Each finger of a display hand spreads and bends at its knuckle. This part turns in the nylon palm for spread and carries the bending pin. Datum: where the two axes cross; x into the palm, z along the straight finger, y along the pin.

- Palm: 13.3 mm bore along x. Room from x = −5.45 to 7.9 mm.
- O-ring, 9 × 1.8 mm, in a 12.1 mm seat behind x = 6.2 mm, to be squeezed 0.4 mm radially as the spread's brake.
- Two keys in the bore, at ±y: 40° wide, reaching in to 5.1 mm radius, from x = 3.3 to 5.7 mm. They must end the spread just past 15° each way.
- Steel keeper from −z, x = 1.5 to 3.0 mm, 8 mm wide, its hollow edge at 5.75 mm radius. It holds this part in against 170 N toward −x.
- Finger's eye: 4.6 mm wide, 4.6 mm radius, its edges chamfered 0.3 mm, on a 2 mm coiled spring pin, 12 mm long, which this part grips. A rubber ring stands 0.55 mm out of each side. It enters along z, and bends from 15° back to 90° toward −x, where this part stops it.
- 800 a year.

Nearly every surface is round about x, so the drum is turned from 6061-T6 rod; notches, fork and pin bore follow. Aluminium carries the 170 N that comes through a 2 mm pin and a narrow groove, and it turns to close sizes.

The body is 13 mm in diameter. Behind it a 9.3 mm spigot stretches the O-ring slightly and leaves 1.4 mm for its 1.8 mm cord. Squeezed radially, the ring does not push the drum out.

The keeper's groove is 1.7 mm wide and 11.2 mm across at its root. The collar behind it is 2.6 mm thick, so 170 N over 2.6 × 8 mm shears it at 8 MPa. Two 71° notches run over the 40° keys and stop the spread at 15.5°.

The fork's slot is 5.0 mm wide: 0.2 mm beside the eye, and 0.35 mm of squeeze on each ring. A vee at its mouth leads the rings in. The slot's floor lies 4.7 mm below the pin, where the finger's eye lands at 90°. The fork's arms are 4 mm thick at the pin, which bears on 3.5 mm of each, at 170 / (2 × 7) = 12 MPa.

CAD program (CadQuery, mm):

```python
"""Knuckle drum. The cross piece of a knuckle: it turns about x for spread, its fork carries the finger's pin, and its spigot runs in a friction ring."""

import math
import cadquery as cq

LEAD_IN = 0.3  # chamfer on the spigot's end and the body's rear edge

DRUM_RING_BORE = 9  # the friction ring lies in the palm's seat, round the drum's spigot
RING_GRIP = 0.15
TONGUE = 4.6
TONGUE_PLAY = 0.2  # each side
SLOT = TONGUE + 2 * TONGUE_PLAY
PIN_D = 2
SPREAD = 15
DRUM_D = 13
DRUM_FRONT = 5.2
DRUM_SHOULDER = 5.7
DRUM_BACK = 7.7
DRUM_FLOOR, DRUM_END, DRUM_CORNER = 4.7, 5.2, 1.5  # the slot's floor ends the finger's bend
DRUM_VEE = 2.4
DRUM_VEE_END = 3.3
DRUM_SPIGOT = DRUM_RING_BORE + 2 * RING_GRIP  # its ring is squeezed radially, and so puts no thrust on the drum
KEY_ARC = 40
KEYWAY_ARC, KEYWAY_ROOT, KEYWAY_CORNER = KEY_ARC + 2 * SPREAD + 1, 4.8, 1
KEEPER_T = 1.5
KEEPER_SEAT = 3
KEEPER_GROOVE = 11.2
KEEPER_END_PLAY = 0.1


def on_x(radius, x0, x1):
    """A round along x."""
    return cq.Workplane("YZ", origin=(x0, 0, 0)).circle(radius).extrude(x1 - x0)


def keyways(arc, root, corner):
    """Two opposite sectors outside a root circle: the notches for the palm's keys."""
    half = math.radians(arc / 2)
    y, z = root * math.cos(half), root * math.sin(half)
    end = DRUM_D * math.tan(half)
    notch = (
        cq.Workplane("YZ", origin=(KEEPER_SEAT, 0, 0))
        .moveTo(y, -z)
        .lineTo(DRUM_D, -end)
        .lineTo(DRUM_D, end)
        .lineTo(y, z)
        .threePointArc((root, 0), (y, -z))
        .close()
        .extrude(DRUM_BACK)
        .edges("|X and (not >Y)")
        .fillet(corner)
    )
    return notch.mirror("XZ", union=True)


body = on_x(DRUM_D / 2, -DRUM_FRONT, DRUM_SHOULDER).faces(">X").edges().chamfer(LEAD_IN)
spigot = on_x(DRUM_SPIGOT / 2, 0, DRUM_BACK).faces(">X").edges().chamfer(LEAD_IN)

keeper_groove = (
    cq.Workplane("YZ", origin=(KEEPER_SEAT + KEEPER_END_PLAY, 0, 0))
    .circle(DRUM_D)
    .circle(KEEPER_GROOVE / 2)
    .extrude(-KEEPER_T - 2 * KEEPER_END_PLAY)
)

slot = (
    cq.Workplane("XY", origin=(DRUM_END - DRUM_D, 0, -DRUM_FLOOR))
    .rect(2 * DRUM_D, SLOT)
    .extrude(DRUM_D)
    .edges("|Z")
    .fillet(DRUM_CORNER)
)

vee_plane = cq.Workplane("YZ", origin=(DRUM_VEE_END, 0, 0))
vee = (
    vee_plane
    .polyline([(0, DRUM_VEE), (SLOT, DRUM_VEE + SLOT), (-SLOT, DRUM_VEE + SLOT)])
    .close()
    .extrude(-DRUM_D)
)
vee_end = (
    cq.Workplane("YZ", origin=(DRUM_VEE_END, 0, 0))
    .polyline([(0, DRUM_VEE), (0, DRUM_VEE + SLOT), (-SLOT, DRUM_VEE + SLOT)])
    .close()
    .revolve(180, (0, 0, 0), (0, 1, 0))
)

pin = cq.Workplane("XZ").circle(PIN_D / 2).extrude(DRUM_D, both=True)

result = (
    body.union(spigot)
    .cut(keeper_groove)
    .cut(keyways(KEYWAY_ARC, KEYWAY_ROOT, KEYWAY_CORNER))
    .cut(slot)
    .cut(vee.union(vee_end))
    .cut(pin)
)
```
